Fifteen threads run side by side down the front of an embroidery machine's needle case. Each goes up to its take-up lever and comes down again, and both runs need an eye just below the lever. Take the middle of the case's front plate as x = 0. The levers stand every 13.5 mm, from x = -101.25 to 87.75. The guide is held to the plate by two M3 screws at x = -115 and 115. A cover above the guide begins 10 mm over the screw line and stands out 20 mm from the plate; the eyes must lie under it and farther out, so that the threads run free before it. Below the guide a rail for the threads' check springs lies on the same plate; its top edge is 5.2 mm under the screw line. A thread pulls with up to 3 N in each eye and slides through it at every stitch. One guide per machine, 300 a year.

Thirty eyes have to keep their places to one another, so they are all cut in one flat blank and then bent out together. I use 1 mm stainless steel, laser cut, bent and chromed: thread must neither rust-stain nor fray. The laser leaves the eyes' rims sharp, and chrome does not round them, so a thread sliding through would still fray. Both rims of every eye are therefore rounded to 0.3 mm in the flat blank, and polished before chroming.

The base is a strip 238 mm long with a hole for each screw. Under every lever a tab 9 mm wide turns out square from the plate, 6 mm above the screw line and so below the cover. Its two eyes, 2.4 mm across and 4.2 mm apart, lie 24 mm out, 4 mm before the cover's front. Neighbouring tabs leave 4.5 mm between them.

With both runs pulling the same way, a tab sees 6 N at 23 mm: 6 x 23 / (9 x 1² / 6) = 92 MPa at its root. The tab itself gives under 0.2 mm. The strip is held only at its ends, so it twists too. One needle sews at a time; at the middle its 138 N mm go half to each screw and turn the strip by 69 x 115 / (77,000 x 9.5 x 1³ / 3) = 0.033 rad. That moves the eyes by up to 0.75 mm more, which does no harm: the cover begins 3.5 mm above the tabs.

The part in FreeCAD (millimetres):

```python
"""Middle guide. Each tab reaches out before the cover, with one eye for the thread's way up to the lever and one for its way down.
It is drawn lying on its back: y is up from the screw line, and z is out from the face of the case's front plate."""

import math
import FreeCAD as App
import Part
from FreeCAD import Vector

NEEDLES = 15
PITCH = 13.5
NEEDLE_XS = [(k - NEEDLES // 2) * PITCH for k in range(NEEDLES)]
CASE_W = 238
SIDE_T = 8
EDGE_X = CASE_W / 2 - SIDE_T / 2
MIDDLE_EYE_OUT = 24
TAKE_UP_XS = [x - PITCH / 2 for x in NEEDLE_XS]
X, Y, Z = Vector(1, 0, 0), Vector(0, 1, 0), Vector(0, 0, 1)
CLEARANCE = {2.5: 2.9, 3: 3.4, 4: 4.5, 5: 5.5, 6: 6.6, 8: 9, 10: 11, 12: 13.5}


def folded(x, t, r, start, back, top):
    """The section at x of a sheet t thick that runs along y from start, then up to top with its outer face at y = back, bent to the inside radius r."""
    y, z = back - t - r, t + r  # centre of the bend
    c = math.sqrt(0.5)
    outer, inner = r + t, r
    edges = [
        Part.LineSegment(Vector(x, start, 0), Vector(x, y, 0)),
        Part.Arc(Vector(x, y, 0), Vector(x, y + outer * c, z - outer * c), Vector(x, back, z)),
        Part.LineSegment(Vector(x, back, z), Vector(x, back, top)),
        Part.LineSegment(Vector(x, back, top), Vector(x, back - t, top)),
        Part.LineSegment(Vector(x, back - t, top), Vector(x, back - t, z)),
        Part.Arc(Vector(x, back - t, z), Vector(x, y + inner * c, z - inner * c), Vector(x, y, t)),
        Part.LineSegment(Vector(x, y, t), Vector(x, start, t)),
        Part.LineSegment(Vector(x, start, t), Vector(x, start, 0)),
    ]
    return Part.Face(Part.Wire([e.toShape() for e in edges]))


plate = Part.makeBox(CASE_W, 9.5, 1, Vector(-CASE_W / 2, -5, 0))
tabs = [folded(x - 4.5, 1, 1, 4, 6.5, MIDDLE_EYE_OUT + 3).extrude(X * 9) for x in TAKE_UP_XS]
guide = plate.multiFuse(tabs).removeSplitter()

eyes = [Part.makeCylinder(1.2, 2, Vector(x + s * 2.1, 5, MIDDLE_EYE_OUT), Y) for x in TAKE_UP_XS for s in (-1, 1)]
guide = guide.cut(eyes)
rims = [e for e in guide.Edges if isinstance(e.Curve, Part.Circle) and abs(e.Curve.Radius - 1.2) < 0.01]
guide = guide.makeFillet(0.3, rims)  # both rims of every eye, polished before chroming

guide = guide.cut([Part.makeCylinder(CLEARANCE[3] / 2, 1, Vector(s * EDGE_X, 0, 0), Z) for s in (-1, 1)])

result = guide
Part.show(result)
```
